Please design the tilting part of a rover's camera head, two a year. It turns 60° down and 20° up between two fixed cheeks, and carries its own servo.

Datum: the tilt axis, midway between the cheeks. Their inner faces are 18 mm to each side; near the axis they rise 3.5 mm above it, and they end 11 mm ahead of it.

- Right cheek: the micro servo's horn is screwed to it, 15.3 mm from the servo's ear seats. The case is 22.8 x 12.2 mm and stands upward, ear holes 19.2 mm above and 8.6 mm below the axis. Its lead leaves rearward, 4 mm up.
- Left cheek: a 3 mm pin reaches in to 15 mm from the middle.
- Camera board: 25 x 24 mm, its back 15 mm ahead of the axis; holes 10.5 mm each side, 7.5 and 20 mm up. A ribbon socket 21 x 5.5 x 2.8 mm is behind its lower edge, which lies 2 mm below the axis.
- Line laser: 9 mm diameter, 21 mm long, pointing with the camera.

The moving mass is under 0.1 kg.

Servo and pin lie across the direction in which camera and laser look, and the loads are tiny. One solid PETG print replaces several small brackets. It prints on its front face in 0.15 mm layers, with supports round the camera's bosses, under the right wall's round lower end and in the servo's opening, where the notch leaves two ends of the rear edge hanging free, 8 and 9 mm long.

A 5.2 mm front plate joins two walls. The right one is 4 mm thick and takes the servo's ears, with bosses 6 mm deep for the screws. A 6 mm notch in its rear edge lets the lead pass as the servo slides in. The left wall is 3 mm thick and turns on the pin with 0.8 mm to the cheek. Its eye is drilled to 3.2 mm, since a printed hole that small isn't round enough.

The camera stands on four 2 mm bosses. Its ribbon socket is 2.8 mm deep, so the plate has a pocket there, open below for the ribbon.

The laser's 9.3 mm bore is 19.5 mm to the right and 19 mm up, where its block passes over the cheek.

CAD program (FreeCAD, mm):

```python
"""Camera cradle."""

import math

import FreeCAD as App
import Part
from FreeCAD import Vector

PILOT = 1.85
MICRO_L = 22.8
MICRO_W = 12.2
MICRO_NOSE = 6.1
MICRO_HORN = 15.3
MICRO_EARS_X = (-19.2, 8.6)
PIN_EYE = 3.2
CHEEK_Y = 18
CRADLE_PLAY = 0.8
EAR_WALL = 4
EAR_BOSS = 6
EAR_DEEP = 6
TILT_SEAT = CHEEK_Y - MICRO_HORN
CAMERA_X, CAMERA_HOLES = -15, [(y, z) for y in (-10.5, 10.5) for z in (7.5, 20)]
FFC_W = 21
FFC_L = 5.5
FFC_H = 2.8
FFC_PLAY = 0.8
CAMERA_LOW = -2
TILT_LEAD_Z, LEAD_NOTCH = 4, 6  # where the tilt servo's lead leaves its case, and the notch that lets it through the cradle
LASER_D = 9
LASER_L = 21
LASER_Y = 19.5
LASER_Z = 19
X = Vector(1, 0, 0)
Y = Vector(0, 1, 0)


def span(xs, ys, zs):
    """The box between two values of x, y and z, to add or subtract."""
    return Part.makeBox(abs(xs[1] - xs[0]), abs(ys[1] - ys[0]), abs(zs[1] - zs[0]), Vector(min(xs), min(ys), min(zs)))


MICRO_MID = MICRO_NOSE - MICRO_L / 2

near, face, plate = CRADLE_PLAY - CHEEK_Y, CAMERA_X + 2, 5.2

# the wall that the servo's ears lie on
side = 8.5
low = Vector(side, TILT_SEAT, -math.sqrt(12**2 - side**2))
left = Vector(-12, TILT_SEAT, 0)
arc = Part.Arc(left, Vector(0, TILT_SEAT, -12), low).toShape()
lines = Part.makePolygon([low, Vector(side, TILT_SEAT, 23), Vector(-12, TILT_SEAT, 23), left])
cradle = Part.Face(Part.Wire([arc] + lines.Edges)).extrude(Y * -EAR_WALL)

ears = [Vector(0, TILT_SEAT, -x) for x in MICRO_EARS_X]
cradle = cradle.multiFuse([Part.makeCylinder(EAR_BOSS / 2, EAR_DEEP, p, -Y) for p in ears])
for p in ears:
    cradle = cradle.cut(Part.makeCylinder(PILOT / 2, EAR_DEEP, p, -Y))

deep = (TILT_SEAT - 1.5 * EAR_DEEP, TILT_SEAT + 1.5 * EAR_DEEP)
half_w, half_l = (MICRO_W + 0.5) / 2, (MICRO_L + 0.5) / 2
cradle = cradle.cut(span((-half_w, half_w), deep, (-MICRO_MID - half_l, -MICRO_MID + half_l)))
notch_z = TILT_LEAD_Z + 1  # an open notch, which the servo's lead passes on the way in
cradle = cradle.cut(span((0, MICRO_W), deep, (notch_z - LEAD_NOTCH / 2, notch_z + LEAD_NOTCH / 2)))

# the wall that turns on the pin
t = 20 / 173  # where the lower edge, from (0, -5) to (face, -3), meets the round end
start = Vector(face * t, near, -5 + 2 * t)
end = Vector(4, near, 3)
arc = Part.Arc(start, Vector(5, near, 0), end).toShape()
lines = Part.makePolygon([end, Vector(-6, near, 22), Vector(face, near, 22), Vector(face, near, -3), start])
wall = Part.Face(Part.Wire([arc] + lines.Edges)).extrude(Y * 3)
wall = wall.cut(Part.makeCylinder(PIN_EYE / 2, 5, Vector(0, near - 1, 0), Y))
cradle = cradle.fuse(wall)

cradle = cradle.fuse(span((face, face + plate), (near, 14), (-3, 23)))
room = FFC_W / 2 + FFC_PLAY  # a pocket for the ribbon's socket, open below to its latch
cradle = cradle.cut(span((face, CAMERA_X + FFC_H + FFC_PLAY), (-room, room), (-12, CAMERA_LOW + FFC_L + FFC_PLAY)))

for y, z in CAMERA_HOLES:
    cradle = cradle.fuse(Part.makeCylinder(2.5, 2, Vector(face, y, z), -X))
    cradle = cradle.cut(Part.makeCylinder(PILOT / 2, 2 * plate, Vector(face - plate, y, z), X))

half = (LASER_D + 4.4) / 2
holder = span((face, face + 6.5), (LASER_Y - half, LASER_Y + half), (LASER_Z - half, LASER_Z + half))
holder = holder.makeFillet(1.5, [e for e in holder.Edges if e.Length < LASER_D])
cradle = cradle.fuse(holder)
cradle = cradle.cut(Part.makeCylinder(LASER_D / 2 + 0.15, LASER_L, Vector(face, LASER_Y, LASER_Z), X))

result = cradle.removeSplitter()
Part.show(result)
```
